Grippers of a 12 kg robot bolt to this part, which is also the output shaft of the last joint. Its tool face is to ISO 9409-1-40-4-M6 (50 mm rim, 25 mm recess, four M6 on 40 mm, one 6 mm dowel hole) and stands 85 mm from the wrist's centre, the datum. Going inward, a sealed crossed roller bearing lies from 71 to 59 mm: its 20 mm bore inner ring is screwed on by six M3 on a 28 mm circle, and its outer ring, 42 mm inside, stands still. A 17 x 47 x 14 ball bearing lies from 44 to 30 mm, then comes a 0.5 mm shim, and a mitre gear with a 13 mm hexagon bore sits on the shaft from 29.5 to 17 mm. Peak torque is 45 N m, and the gear also pushes the shaft sideways and lengthwise; the ball bearing's outer ring is free to slide. 40 pieces a year; grease inside, coolant outside.

I make flange and shaft in one piece, so there is no joint between gear seat and tool face to work loose. It is turned from 42CrMo4, milled, and ground where bearings and gear sit.

- **Gear seat:** a ground hexagon, 13 mm across flats, which the gear is pressed onto. Counting only its 13 mm round core, torsion is 16 x 45,000 / (π x 13³) = 104 MPa, well within this steel.
- **Ball bearing:** on a 17 mm journal that runs to a shoulder at 47 mm, with a hardened spacer ring 17 x 24 x 3 mm between shoulder and bearing. The bearing takes the gear's sideways push close to where it arises; the lengthwise push goes through the inner ring, the spacer ring and this shoulder to the roller bearing. Without the spacer ring the shoulder would be too low: it can't exceed 20 mm, as the roller bearing passes over it, and inside its chamfer it is 19.2 mm across. The inner ring's flat face starts only at about 19 mm, behind its 1 mm corner radius, so they would touch over a width of 0.1 mm at best. The spacer ring, its bore chamfered by 0.2 to 0.3 mm, touches the bearing over more than 2 mm and the shoulder from 17.6 to 19.2 mm, which is 0.8 mm wide and 46 mm² in area. On the gear's mean diameter of 37 mm the lengthwise push at peak torque is 2 x 45,000 / 37 x tan 20° x sin 45° = 630 N, so the shoulder bears 14 MPa. The journal's corner at the shoulder may have a radius of 0.2 mm at most, or the spacer ring won't seat. I ask the wrist's designer to add this ring to the parts list.
- **Roller bearing:** on the 20 mm shaft, drawn by the M3 screws against the face at 71 mm. That face is only 37 mm across and 1 mm high, so it touches the inner ring and the 50 mm rim stays clear of the fixed one. I seal the joint with flange sealant, put on outside the screws after both faces are wiped free of oil; bare, it would let coolant creep past the screws and the shaft to the grease. The sealant must be kept off the gap between the bearing's rings.
- **Tool face:** as the standard gives it, with the recess 6 mm deep.

Blackening doesn't upset the fits, but it holds off rust only while it is kept oiled.

The part in OpenSCAD (millimetres):

```openscad
// Tool flange.
// The face is ISO 9409-1-40-4-M6, with its 50 h8 rim, 25 H7 recess and 6 H7 dowel hole.
// A ball bearing beside the mitre gear takes that gear's sideways push.

$fn = 96;
eps = 0.01;

FLANGE_X = 85;
MARK_D = 4;  // zero marks
MARK_DEPTH = 2;
TILT_FRONT = 59;
// seat of a bevel wheel or mitre gear, from the apex
STUB_FROM = 17;
STUB_TO = 30;
HEXAGON_TO = 29.8;
MITRE_HEXAGON_FLATS = 13;
MITRE_HEXAGON_CORNERS = 14.8;
BEARING_6303 = [17, 47, 14];
K5 = 0.01;
FLANGE_SPACER_T = 3;  // hardened ring 17 x 24 between the 6303 bearing and its shoulder, which is too low for it
ROLLER_INNER_PCD = 28;

// The joint with the roller bearing at seat_z takes flange sealant
seat_z = TILT_FRONT + 12;
journal = BEARING_6303[0] + K5;
shoulder = STUB_TO + BEARING_6303[2] + FLANGE_SPACER_T;
stub = MITRE_HEXAGON_CORNERS;

// Half a turned section from its corners [diameter, z], counterclockwise; square outside corners get a lead-in.
function half_section(corners, edge = 0.5) =
    let (points = [for (c = corners) [c[0] / 2, c[1]]], n = len(points))
    [for (k = [0 : n - 1])
        let (
            point = points[k],
            back = points[(k + n - 1) % n] - point,
            on = points[(k + 1) % n] - point,
            square = abs(back * on) < 1e-6 && cross(on, back) > 0
        )
        each (square && point[0] > 0 && min(norm(back), norm(on)) >= 2.4 * edge
            ? [point + back * edge / norm(back), point + on * edge / norm(on)]
            : [point])];

module circle_of(pcd, count, start = 0) {
    for (k = [0 : count - 1])
        rotate([0, 0, start + 360 * k / count])
            translate([pcd / 2, 0, 0])
                children();
}

// A hole that goes down the z axis.
module hole(d, depth) {
    translate([0, 0, -depth])
        cylinder(d = d, h = depth + eps);
}

// A drilled dot. The two of an axis stand in line at its zero.
module zero_mark() {
    point = MARK_D / 2 / tan(59);
    rotate_extrude()
        polygon([[0, -MARK_DEPTH - point], [MARK_D / 2, -MARK_DEPTH], [MARK_D / 2, 3], [0, 3]]);
}

// With a corner on +x.
module hexagon(flats) {
    offset(r = 0.4)
        offset(delta = -0.4)
            circle(r = flats / sqrt(3), $fn = 6);
}

// Six flats on the stub that carries a bevel wheel or mitre gear.
module cut_hexagon(flats, corners) {
    translate([0, 0, STUB_FROM - eps])
        linear_extrude(height = HEXAGON_TO - STUB_FROM + eps)
            difference() {
                circle(r = corners);
                hexagon(flats);
            }
}

module tool_flange() {
    difference() {
        rotate_extrude()
            polygon(half_section([
                [0, STUB_FROM], [stub, STUB_FROM],
                [stub, STUB_TO + 0.5], [journal, STUB_TO + 0.5],
                [journal, shoulder], [20, shoulder],
                [20, seat_z], [37, seat_z],
                [37, seat_z + 1], [50, seat_z + 1],
                [50, FLANGE_X], [25, FLANGE_X],
                [25, FLANGE_X - 6], [0, FLANGE_X - 6]
            ], edge = 0.4));

        cut_hexagon(MITRE_HEXAGON_FLATS, MITRE_HEXAGON_CORNERS);

        translate([0, 0, FLANGE_X]) {
            circle_of(40, 4, 45) hole(6, 10);
            translate([20, 0, 0]) hole(6, 8);  // dowel
        }

        // taps for the roller bearing's inner ring
        translate([0, 0, seat_z])
            rotate([180, 0, 0])
                circle_of(ROLLER_INNER_PCD, 6) hole(3, 6);

        translate([0, 25, 79])
            rotate([-90, 0, 0])
                zero_mark();
    }
}

tool_flange();
```
